To fix each of a dial's two pointers on its arbor, we need a small connector that grips firmly enough not to slip as the pointer spins, yet pulls off for service. The arbor ends in a seat 1.22 mm across and 1.25 mm long, above a 1.56 mm shoulder; the pointer is 0.5 mm sheet with a 2.0 mm eye, and its back must stand 3 mm above that shoulder. Below the pointer the connector turns inside a 2.8 mm hole, in a closed, dry dial case. Two dials' worth is four pieces, and a year takes 2,000.

The joint to the pointer can be permanent, but the joint to the arbor must come apart, so the two ends grip differently. The piece is turned from brass C360, which cuts cleanly at this size.

The lower end is a tube, 2 mm outside with a 1.2 mm bore. A 0.4 mm saw slit, 2.3 mm long, splits it into two springy halves. They open by the 0.02 mm that the arbor is larger, and hold by friction without scoring it.

A 2.4 mm flange, 0.5 mm thick, gives the pointer a square seat 3 mm above the arbor's shoulder, and can turn in the 2.8 mm hole with 0.2 mm round it. The slit stops 0.2 mm short of the flange, which stays whole.

Above it a 2.04 mm spigot presses into the 2.0 mm eye and ends flush with the sheet.

The part in CadQuery (millimetres):

```python
"""Pointer collet. The origin is on top of the flange, at the pointer's back; the arbor's shoulder is at z = -3."""

import cadquery as cq

PRESS = 0.02
FLOAT = 0.2
POINTER_T = 0.5
COLLET, COLLET_FLANGE, COLLET_SPIGOT_D, COLLET_SLIT = (2, 2.5), (2.4, 0.5), 2, 0.4  # each pointer is pushed on by a slit collet
COLLET_Z = -COLLET[1] - COLLET_FLANGE[1]
HAND_BORE = 1.2

collet = (
    cq.Workplane("XY", origin=(0, 0, COLLET_Z))
    .circle(COLLET[0] / 2)
    .extrude(COLLET[1])
    .faces(">Z")
    .workplane()
    .circle(COLLET_FLANGE[0] / 2)
    .extrude(COLLET_FLANGE[1])
    .faces(">Z")
    .workplane()
    .circle(COLLET_SPIGOT_D / 2 + PRESS)
    .extrude(POINTER_T)
    .faces(">Z")
    .workplane()
    .hole(HAND_BORE)
)

slit = cq.Workplane("XY", origin=(0, 0, COLLET_Z)).box(
    COLLET_FLANGE[0], COLLET_SLIT, COLLET[1] - FLOAT, centered=(True, True, False)
)

result = collet.cut(slit)
```
